A stair-climbing chair's gear case needs its right half, 300 a year, to carry shafts and motor and keep grease in. From the output axis the other shafts lie in line at 59, 109.6 and 154.6 mm; outward from the joint face, the output bearing (47 × 12) spans 68 to 80 mm with a 35 × 7 seal beyond it, the bearings at 59 (32 × 9) and 109.6 (26 × 8) start at 14 mm, and the motor at 154.6 seats at 27 mm with a 40 mm spigot and two M5 screws 76 apart. A frame plate at 87 mm, with a 0.5 mm shim before it, has a 40.2 mm slot and four M8 holes at 31 mm radius, 18.5, 168.5, 228.5 and 318.5° up from the shaft line's front; the output wheel reaches 48.2 mm, nosings pass at 63 mm, and the 150 N m peak puts 3.8 kN of belt pull on its bearing.

The awkward fact is that the output bearing sits 54 mm further out than its neighbours. I therefore make a shallow bowl, 14 mm deep, with a hollow neck that reaches to the frame plate. The neck becomes solid only near its end, where the bearing seat and the M8 threads need metal.

At 300 a year a sand casting in A356 gives this shape without a die. It asks for 1.5° of draft, 4.5 mm side walls and 2 mm of stock on machined faces.

The frame threads are 16.5 mm deep. If these four screws took the whole 150 N m, each would carry 150 / (4 × 0.031) = 1,210 N. The belt pull enters the plate here too and adds up to 3,800 / 4 = 950 N: 2,160 N at worst, or 59 N/mm² on an M8's 36.6 mm², which is little for a steel screw.

Six screw ears and two dowel ears stand round the rim. As cast, the three front ones end 62.5 mm from the output axis, just inside the passing nosings. That alone would leave 0.5 mm, and a sand-cast edge can stray by about 0.8 mm, so a nosing could strike them. I therefore have these three ears milled to 61.5 mm from the output axis after casting, which leaves 63 − 61.5 = 1.5 mm. Their 6.6 mm screw holes, 56 mm out, keep 61.5 − 59.3 = 2.2 mm of metal outside them, and the 10 mm screw heads end at 61 mm, still on the ear. The cut only trims the ears, so they get no stock for it; where the casting runs small, some of its skin may stay. The left half's front ears stand in line with these, and I ask its designer for the same cut to 61.5 mm. Bearing bores, motor spigot and joint face are machined after casting, so the shafts' spacing does not depend on the mould.

The part in CadQuery (millimetres):

```python
"""Case right. Z is the output axis, and names and comments call it y. The joint face lies at Z = 12, and outward is -Z; X runs forward along the shaft line, Y down."""

import cadquery as cq
from math import cos, radians, sin, sqrt, tan

SIDES = (-1, 1)  # right, left
PLATE_T = 4
PLATE_Y = 79
NECK_SHIM = 0.5
M6_CLEAR = 6.6
GEAR_LINE = 3.5
STAGE_1, STAGE_2, STAGE_3 = (1, 13, 77), (1.25, 14, 67), (2, 12, 47)  # module, pinion, wheel
THIRD_X = -STAGE_3[0] * sum(STAGE_3[1:]) / 2
SECOND_X = THIRD_X - STAGE_2[0] * sum(STAGE_2[1:]) / 2
MOTOR_X = SECOND_X - STAGE_1[0] * sum(STAGE_1[1:]) / 2
B6005 = (25, 47, 12)
B6002 = (15, 32, 9)
B6000 = (10, 26, 8)
OUTPUT_SEAL = (24, 35, 7)
CASE_R, CASE_MOTOR_R, CASE_WALL, CASE_FLOOR, CASE_PAD, CASE_DRAFT, CASE_STOCK = 55, 48, 4.5, 8, 5, 1.5, 2
JOINT_Y, FLOOR_Y = 12, -2
NECK_R, NECK_ROOM_R, NECK_IN, NECK_Y, SPIGOT_D = 40, 36.5, 53, PLATE_Y - PLATE_T - NECK_SHIM, 40
OUTPUT_SEAT_Y = 56
MOUNT_R, MOUNT_ANGLES, MOUNT_DEPTH = 31, (15, 165, 225, 315), 16.5
EAR_R, EAR_OUT, EAR_H = 6.5, 1, 23  # the ears stay inside the passing nosings
EAR_CUT_R = 61.5  # the front ears are milled to this radius round the output axis; nosings pass at 63
DOWEL_DEPTH, SPOT_FACE, SPOT_D, PAD_CLEAR_R = 7, 2.5, 13, 43
MOTOR_SPIGOT = 40
MOTOR_PCD = 76
LEAD_IN = 0.5
SEAT_FIT = 0.01
DOWEL_FIT = 0.02


def polar(length, angle, start=(0, 0)):
    return start[0] + length * cos(radians(angle)), start[1] + length * sin(radians(angle))


def level(z):
    return cq.Workplane("XY", origin=(0, 0, z))


def hull(z, depth, front_r, motor_r):
    """A drafted solid round the output and motor axes, which narrows outward from z."""
    nx = (front_r - motor_r) / MOTOR_X
    ny = sqrt(1 - nx**2)

    def outline(z, inset):
        front, motor = front_r - inset, motor_r - inset
        return (
            level(z)
            .moveTo(front * nx, -front * ny)
            .threePointArc((front, 0), (front * nx, front * ny))
            .lineTo(MOTOR_X + motor * nx, motor * ny)
            .threePointArc((MOTOR_X - motor, 0), (MOTOR_X + motor * nx, -motor * ny))
            .close()
            .val()
        )

    sections = [outline(z, 0), outline(z - depth, depth * tan(radians(CASE_DRAFT)))]
    return cq.Workplane(obj=cq.Solid.makeLoft(sections, True))


def boss(z, depth, r, x=0, y=0):
    """A drafted round solid, which narrows outward from z."""
    end_r = r - depth * tan(radians(CASE_DRAFT))
    return cq.Workplane(obj=cq.Solid.makeCone(r, end_r, depth, cq.Vector(x, y, z), cq.Vector(0, 0, -1)))


PAD_Y = FLOOR_Y - CASE_FLOOR - CASE_PAD
MOUNT_HOLES = [polar(MOUNT_R, -angle - GEAR_LINE) for angle in MOUNT_ANGLES]
MOTOR_HOLES = [(MOTOR_X, side * MOTOR_PCD / 2) for side in SIDES]


def case_ear(x=None, side=0, angle=0):
    """The place of an ear: on a flank at x, or at an angle round one end of the case."""
    if x is not None:
        return x, side * (CASE_R + (CASE_MOTOR_R - CASE_R) * x / MOTOR_X + EAR_OUT)
    return polar(CASE_R + EAR_OUT, angle) if abs(angle) < 90 else polar(CASE_MOTOR_R + EAR_OUT, angle, (MOTOR_X, 0))


SCREW_EARS = [case_ear(angle=30), case_ear(angle=-40), case_ear(-50, -1), case_ear(-125, -1), case_ear(angle=180), case_ear(-80, 1)]
DOWEL_EARS = [case_ear(angle=0), case_ear(-130, 1)]


def case_body():
    """The outside of a case half as cast, with its machining stock."""
    rim, back = JOINT_Y + CASE_STOCK, FLOOR_Y - CASE_FLOOR
    neck = PLATE_Y + CASE_STOCK - abs(back)
    pad = CASE_PAD + CASE_STOCK
    case = (
        hull(rim, rim - back, CASE_R, CASE_MOTOR_R)
        .faces("<Z").edges().fillet(3)
        .union(boss(back, neck, NECK_R + neck * tan(radians(CASE_DRAFT))))
        .union(boss(back, pad, CASE_MOTOR_R - 7, MOTOR_X))
        .union(hull(back, pad, 21, 21))
    )
    floor = case.faces("|Z").filter(lambda face: abs(face.Center().z - back) < 1e-4).val()
    case = case.newObject(floor.innerWires()[0].Edges()).fillet(2)
    for x, y in SCREW_EARS + DOWEL_EARS:
        case = case.union(boss(rim, EAR_H + CASE_STOCK, EAR_R, x, y))
    for x, y in MOTOR_HOLES:
        case = case.union(boss(back, pad, 5.5, x, y))
    return case


def case_room():
    """The room for the gears, which a sand core forms."""
    rim = JOINT_Y + CASE_STOCK
    room = hull(rim, rim - FLOOR_Y, CASE_R - CASE_WALL, CASE_MOTOR_R - CASE_WALL).faces("<Z").edges().fillet(3)
    neck = boss(FLOOR_Y, NECK_IN + FLOOR_Y, NECK_ROOM_R).faces("<Z").edges().fillet(3)
    return room.union(neck)


# The machined bores: x, diameter, and the y at which each ends.
CASE_BORES = [
    (0, B6005[1] + SEAT_FIT, -(OUTPUT_SEAT_Y + B6005[2])),
    (0, OUTPUT_SEAL[1], -PLATE_Y),
    (THIRD_X, B6002[1] + SEAT_FIT, FLOOR_Y - B6002[2]),
    (THIRD_X, B6002[1] - 7, FLOOR_Y - B6002[2] - 1),
    (SECOND_X, B6000[1] + SEAT_FIT, FLOOR_Y - B6000[2]),
    (SECOND_X, B6000[1] - 7, FLOOR_Y - B6000[2] - 1),
    (MOTOR_X, MOTOR_SPIGOT, PAD_Y),
]

# The bores that have a lead-in: x, diameter, the y of the mouth, and the way that it looks.
CASE_MOUTHS = [
    (0, B6005[1] + SEAT_FIT, -NECK_IN, 1),
    (THIRD_X, B6002[1] + SEAT_FIT, FLOOR_Y, 1),
    (SECOND_X, B6000[1] + SEAT_FIT, FLOOR_Y, 1),
    (0, OUTPUT_SEAL[1], -PLATE_Y, -1),
    (MOTOR_X, MOTOR_SPIGOT, PAD_Y, -1),
]


def bore(z, depth, d, *places):
    """Round cutters from z; a negative depth runs outward."""
    return level(z).pushPoints(places).circle(d / 2).extrude(depth)


def make_case_right():
    case = case_body().cut(case_room())

    # joint face and neck end
    case = case.intersect(level(-PLATE_Y).rect(1000, 1000).extrude(PLATE_Y + JOINT_Y))
    case = case.cut(level(-NECK_Y).circle(CASE_R).circle(SPIGOT_D / 2).extrude(NECK_Y - PLATE_Y))
    case = case.cut(
        level(PAD_Y)
        .pushPoints([(MOTOR_X / 2 - CASE_R / 2, 0)])
        .rect(CASE_R - MOTOR_X + 2 * CASE_R, 2 * CASE_R)
        .pushPoints([(0, 0)])
        .circle(PAD_CLEAR_R)
        .extrude(-CASE_STOCK)
    )

    # trims the three front ears
    case = case.cut(
        level(JOINT_Y)
        .center(EAR_CUT_R, 0)
        .rect(2 * EAR_CUT_R, 4 * EAR_CUT_R)
        .extrude(-EAR_H - 1)
        .cut(level(JOINT_Y).circle(EAR_CUT_R).extrude(-EAR_H - 1))
    )

    for x, d, end in CASE_BORES:
        case = case.cut(bore(JOINT_Y, end - JOINT_Y, d, (x, 0)))
    for x, d, mouth, way in CASE_MOUTHS:
        lead_in = cq.Solid.makeCone(
            d / 2 + LEAD_IN, d / 2 - LEAD_IN, 2 * LEAD_IN, cq.Vector(x, 0, mouth), cq.Vector(0, 0, -way)
        )
        case = case.cut(cq.Workplane(obj=lead_in))

    case = case.cut(bore(-NECK_Y, MOUNT_DEPTH, 8, *MOUNT_HOLES))  # M8
    case = case.cut(bore(JOINT_Y, -DOWEL_DEPTH, 5 - DOWEL_FIT, *DOWEL_EARS))
    case = case.cut(bore(JOINT_Y, -EAR_H, M6_CLEAR, *SCREW_EARS))
    case = case.cut(bore(JOINT_Y - EAR_H + SPOT_FACE, -SPOT_FACE - 1, SPOT_D, *SCREW_EARS))
    case = case.cut(bore(FLOOR_Y + 1, -(CASE_FLOOR + CASE_PAD + 1), 5, *MOTOR_HOLES))  # M5
    return case


result = make_case_right()
```
